- Fixes a propeller to a plain motor shaft, and comes off again without marking it.
- Heights from the motor's mounting face.
- Shaft: 3.00 in diameter, ends at z = 28. The rotor below ends at z = 18.
- A loose drive cone surrounds the collet from z = 21.5 to 24.5. When pushed down it must squeeze the collet on to the shaft. Its upper hole is 5.1.
- The propeller's hub, 5.1 bore, lies from z = 24.5 to 28.5.
- A cap screws down on the hub: M5 x 0.5, right-hand, 5.8 deep. A tightening bar crosses it at z = 33.9 and above.
- The cap is tightened to 0.8 N m, which pulls with about 500 N.
- It must hold 0.11 N m and 6.5 N of lift. 6,000 a year.

A plain shaft leaves only friction, so I turn the 500 N pull into grip with a taper. It has 10 degrees a side, from 6.2 at the foot to 5.0 over 3.4 mm. With grease on the taper the squeeze is 500 / (0.174 + 0.118) = 1,700 N. On a dry shaft at a friction of 0.16 that holds 1,700 x 0.16 x 1.5 mm = 0.41 N m, over three times the need. It wants a test.

One saw cut, 0.5 wide and 5.5 long, makes two jaws. It ends below the thread, which runs 6.5 mm down from the top at z = 33.5, clear of the bar. The bore stops 0.8 mm beyond the shaft's end, so the shaft never bottoms.

The thinnest ring is the thread's root over the bore, about 8 mm²: 500 / 8 = 62 MPa in pull. 7075 leaves room for the twist of tightening too. It is turned, reamed and slit.

The part in build123d (millimetres):

```python
"""Collet."""

import math
from build123d import *

SHAFT_D, SHAFT_Z = 3, (-2, 28)
LEAD_IN = 0.3
COLLET_Z, COLLET_D, COLLET_ANGLE, SLIT_W, SLIT_L = (21, 33.5), 6.2, 10, 0.5, 5.5
STUD_D = 5
ON_FLOOR = (Align.CENTER, Align.CENTER, Align.MIN)


def half_section(*corners):
    """The (radius, z) outline of a round piece, ready to revolve."""
    with BuildSketch(Plane.XZ, mode=Mode.PRIVATE) as section:
        Polygon(*corners, align=None)
    return section.sketch


def collet_height(radius):
    return COLLET_Z[0] + (COLLET_D / 2 - radius) / math.tan(math.radians(COLLET_ANGLE))


COLLET_HOLE_Z = SHAFT_Z[1] + 0.8
DRILL_POINT = 0.3  # of the diameter, at 118 degrees

(low, high), stud, bore = COLLET_Z, STUD_D / 2, SHAFT_D / 2
with BuildPart() as collet:
    revolve(half_section(
        (bore + LEAD_IN, low), (COLLET_D / 2, low), (stud, collet_height(stud)), (stud, high - 0.4), (stud - 0.4, high), (0, high),
        (0, COLLET_HOLE_Z + DRILL_POINT * SHAFT_D), (bore, COLLET_HOLE_Z), (bore, low + LEAD_IN)), Axis.Z)
    with Locations((0, 0, low)):
        Box(2 * COLLET_D, SLIT_W, SLIT_L, align=ON_FLOOR, mode=Mode.SUBTRACT)

result = collet.part
```
